Two of these, 40,000 a year in all, form the gripping faces of a bench vise that holds steel stock for filing and sawing with about 4.2 kN. Each sits on a milled seat 76 mm wide and 13 mm high, must finish flush with the jaw's top and ends, and puts its working face 4 mm in front of the seat; from the seat's centre, M5 tapped holes lie 27.5 mm to each side, for countersunk screws whose 90 degree heads (9.3 mm across, 10.4 mm at the cone's theoretical edge) must stay below the working face. Users should be able to renew a worn face, and it will meet filings and oil.

The face has to bite steel without wearing smooth, so it is C45, hardened to 48 HRC and oiled. Bright flat stock is sawn to 76 mm, and all cutting is done before hardening.

Vee grooves 0.5 mm deep cross at 45 degrees both ways, repeating every 3 mm along the plate. They resist slip both along and across the jaw, and leave small flat-topped points instead of fragile sharp ones.

The two holes are 5.5 mm, countersunk to 10.6 mm. That sinks the screw heads 0.1 mm below the face. Below the countersink there remains 1.45 mm of straight hole, so the screw does not pull on a knife edge. The countersink stays 1.2 mm inside the plate's long edges.

CAD program (FreeCAD, mm):

```python
"""Jaw plate. The serrated face lies on z = 0."""

import math

import FreeCAD as App
import Part
from FreeCAD import Vector

JAW_W, PLATE_H, PLATE_T = 76, 13, 4
PLATE_HOLES = (-27.5, 27.5)
PLATE_HOLE_D, PLATE_SINK_D = 5.5, 10.6
SERRATION_STEP, SERRATION_DEPTH, SERRATIONS = 3, 0.5, 30

# V-shaped cutters along y, reaching above the face
pitch = SERRATION_STEP / math.sqrt(2)
profile = Part.Face(Part.makePolygon([
    Vector(0, -JAW_W / 2, -SERRATION_DEPTH),
    Vector(2 * SERRATION_DEPTH, -JAW_W / 2, SERRATION_DEPTH),
    Vector(-2 * SERRATION_DEPTH, -JAW_W / 2, SERRATION_DEPTH),
    Vector(0, -JAW_W / 2, -SERRATION_DEPTH),
]))
groove = profile.extrude(Vector(0, JAW_W, 0))
grooves = Part.makeCompound([
    groove.translated(Vector((i - (SERRATIONS - 1) / 2) * pitch, 0, 0))
    for i in range(SERRATIONS)
])

plate = Part.makeBox(JAW_W, PLATE_H, PLATE_T, Vector(-JAW_W / 2, -PLATE_H / 2, -PLATE_T))
for angle in (45, -45):
    plate = plate.cut(grooves.rotated(Vector(0, 0, 0), Vector(0, 0, 1), angle))

# 90 degree countersinks: the radius shrinks as fast as the depth grows
for x in PLATE_HOLES:
    hole = Part.makeCylinder(PLATE_HOLE_D / 2, PLATE_T, Vector(x, 0, 0), Vector(0, 0, -1))
    sink = Part.makeCone(
        PLATE_SINK_D / 2, PLATE_SINK_D / 2 - PLATE_T, PLATE_T, Vector(x, 0, 0), Vector(0, 0, -1)
    )
    plate = plate.cut(hole.fuse(sink))

result = plate.removeSplitter()
Part.show(result)
```
